A powered arm splint stands on a sliding column beside the patient. The column sets the height of the splint's lift axis. Heights are above the floor.

- Below: it slides in a square post with a 26 mm bore, closed at 383 mm. A clamp with a 25.4 mm square bore grips it up to 698 mm.
- Above: the drive has a 21.3 mm square aluminium stub pointing down, whose last 40 mm enter the column. The column's top end lies 62 mm below the lift axis, clear of the strain gauges on the stub's root; no shoulder seats it. Two M6 threads enter the stub's outboard face, 12 and 30 mm below that end. The stub must not rock.
- The lift axis must reach 960 mm and 1,180 mm, with at least 75 mm of column still below the clamp's top.
- Bending: 125 N m in the lifting plane together with 30 N m across it.
- It must also go in turned half round. 100 a year.

Length comes first. At 960 mm the column has 960 − 62 − 383 = 515 mm of room. At 1,180 mm it needs 1,118 − 623 = 495 mm. I make it 504 mm.

Square tube, 25 × 25 × 2, fits the clamp, can't turn in it, and goes in either way round. Mild steel is stiff and cheap, and paint suffices indoors.

The tube's own bore is about 21 mm, too small and too uneven for the stub. The top 43 mm is therefore broached to 21.4 mm, which leaves 0.1 mm of play. Two 6.6 mm holes pass through the outboard wall only, so the opposite wall stays whole.

Screwed alone, the stub still rocks. In the lifting plane the screws hold it only by friction, at about 6 kN each: 2 × 6,000 × 0.15 × 9 mm = 16 N m, against 125. It then tilts by 0.1 / 40, or 0.14°, either way. So the stub is bedded in structural epoxy as well as screwed. The epoxy fills the play, and the stub's flats, 17.3 mm wide, press on it with at most 6 × 125,000 / (17.3 × 40²) = 27 MPa; such an epoxy stands 60 or more in compression. Paint is kept out of the broached end, both faces are roughened and degreased, and what squeezes out is wiped off before it reaches the strain gauges. The drive's stub then no longer comes out of the column, and the two are replaced together.

The weakest section lies just below the stub, where the wall is 1.8 mm and carries the full moment: (125,000 + 30,000) / 1,087 mm³ = 143 MPa at a corner, against a yield of 235 MPa.

The part in build123d (millimetres):

```python
"""Drive column: z runs up from its foot, and x points outboard."""

from build123d import *

SHOULDER_Z = 1048  # lift axis above the floor
CLEAR = {2.5: 2.7, 3: 3.4, 4: 4.5, 5: 5.5, 6: 6.6, 8: 9, 10: 11}
TUBE_WALL = 2
TUBE_R = 4
INNER = 25  # slides in the post's 26 mm bore
STEM_FOOT = 482
STUB = 21.3
STUB_END = 102
STUB_SEAT = 62
STUB_SCREWS = (74, 92)
SIZED_PLAY = 0.1  # of the stub in the end of the tube, which is broached to size; epoxy fills it, so that the stub can't rock
LOW = (Align.CENTER, Align.CENTER, Align.MIN)


def at(origin, z=(0, 0, 1), x=None):
    """A place, by where the piece's origin, z axis and x axis lie."""
    return Plane(origin, x_dir=x, z_dir=z).location


def tube_section(w, h, wall, r=TUBE_R):
    with BuildSketch() as section:
        RectangleRounded(w, h, r)
        RectangleRounded(w - 2 * wall, h - 2 * wall, r - wall, mode=Mode.SUBTRACT)
    return section.sketch


COLUMN_L = SHOULDER_Z - STUB_SEAT - STEM_FOOT
STUB_SOCKET = STUB_END - STUB_SEAT + 3


def stub_section(play=0):
    with BuildSketch() as section:
        RectangleRounded(STUB + play, STUB + play, TUBE_R - TUBE_WALL)
    return section.sketch


with BuildPart() as column:
    extrude(tube_section(INNER, INNER, TUBE_WALL), COLUMN_L)
    extrude(Pos(0, 0, COLUMN_L) * stub_section(SIZED_PLAY), -STUB_SOCKET, mode=Mode.SUBTRACT)
    with Locations(*[at((0, 0, COLUMN_L + STUB_SEAT - x), (1, 0, 0)) for x in STUB_SCREWS]):
        Cylinder(CLEAR[6] / 2, INNER, align=LOW, mode=Mode.SUBTRACT)

result = column.part
```
